Each side door of a generator canopy closes against a sponge seal, and along the bottom of the doorway that seal still needs a face to press on. The face must lie 30 behind the canopy's outer skin, in line with the door posts, which stand 760 apart and end 4 above the rail; the seal's lower strand touches it from 6 to 19 above the base rail and is squeezed from 5 to 3.5. Below is the rail's flat steel top, which reaches from 1.5 to 46.5 behind the skin; the set stands in the rain, and 2,400 pieces a year are needed for two doorways per set.

What the seal needs is a straight upright face, and what the rail offers is a level top, so the sill is a plain angle. It is laser-cut from 2 mm S235, bent once, welded to the rail and powder-coated with the base.

The upright is 22 high. The bend's outside radius of 4 takes up its lowest part, so the flat face runs from 4 to 22 and holds the seal's strand, at 6 to 19, with 2 to spare below and 3 above.

The foot is 16 wide and points inward. From the sealing face at 30 it ends at 46, just within the rail's edge at 46.5, and it leaves the outer side free for the door.

At 756 long the sill stops 2 short of each post, so posts that are not quite true still fit beside it when they are bolted to the coated base. The seal bridges these gaps only from 6 to 19 above the rail. Left open, a slot 2 wide and 6 high below it at each end, and the 4 high opening under the post beside it, let in rain from the rail. So both are filled with a non-sag sealant once the posts are on and before the door is hung. The bead runs under the post from the canopy's skin to the sill, then up the slot to the sill's top. It is wiped flush with the sealing face, so that the seal's strand presses on it too. The door isn't shut until the bead has cured, or the strand would stick to it and drag it out. Whenever a post comes off, the bead is cut and must be renewed. The model below has only the sill, and a comment there calls for the sealant.

The part in build123d (millimetres):

```python
"""Door sill. The origin lies at mid-length on the rail's top, in the sealing face, 30 behind the canopy's skin; y points inward, z up."""

from collections import namedtuple
from math import radians, tan
from build123d import *

STRIP = 2
BEND_R = {1: 1, 1.5: 2, 2: 2, 3: 3, 4: 5, 5: 6, 6: 8}  # inside radius by thickness
SILL_W = 16
SILL_H = 22
HINGE_SEAM = 499
LATCH_SEAM = 1301
JAMB_LIP = 21
Door = namedtuple("Door", "width height hinge_z latch_x")
SIDE_DOOR = Door(LATCH_SEAM - HINGE_SEAM, 880, 310, 723)
X, Y, Z = Vector(1, 0, 0), Vector(0, 1, 0), Vector(0, 0, 1)


def centred(size, mid=0):
    return mid - size / 2, mid + size / 2


def across(axis, at):
    """The sketch plane square to an axis: (y, z) across X, (x, z) across Y, (x, y) across Z."""
    return Plane.YZ.offset(at) if axis == X else Plane.XZ.offset(-at) if axis == Y else Plane.XY.offset(at)


def prism(axis, face, span, mode=Mode.ADD):
    extrude(across(axis, span[0]) * face, amount=span[1] - span[0], dir=axis, mode=mode)


def rounded(points, radii):
    """Edges along points, each corner rounded by its radius."""
    points = [Vector(p) for p in points]
    edges, last = [], points[0]
    for a, b, c, r in zip(points, points[1:], points[2:], radii):
        come, go = (b - a).normalized(), (c - b).normalized()
        back = r * tan(radians(come.get_angle(go)) / 2)
        edges.append(Edge.make_line(last, b - come * back))
        last = b + go * back
        if r:
            edges.append(Edge.make_tangent_arc(b - come * back, come, last))
    return [*edges, Edge.make_line(last, points[-1])]


def fold(axis, line, t, span, r=None):
    """Folded sheet: t thick to the left of line, with bends of inside radius r, extruded."""
    r, line = r or BEND_R[t], [Vector(p) for p in line]
    lefts = [Z.cross(b - a).normalized() for a, b in zip(line, line[1:])]
    other = [p + (a + b) * (t / (1 + a.dot(b))) for p, a, b in zip(line, [lefts[0], *lefts], [*lefts, lefts[-1]])]
    inward = [a.cross(b).Z > 0 for a, b in zip(lefts, lefts[1:])]
    edges = [*rounded(line, [r + t * i for i in inward]), Edge.make_line(line[-1], other[-1]),
             *rounded(other, [r + t * (not i) for i in inward]), Edge.make_line(line[0], other[0])]
    prism(axis, Face(Wire(edges)), span)


with BuildPart() as sill:
    fold(X, [(0, SILL_H), (0, 0), (SILL_W, 0)], STRIP, centred(SIDE_DOOR.width - 2 * JAMB_LIP - 4))  # the gaps at its ends and under the posts are filled with sealant

result = sill.part
```
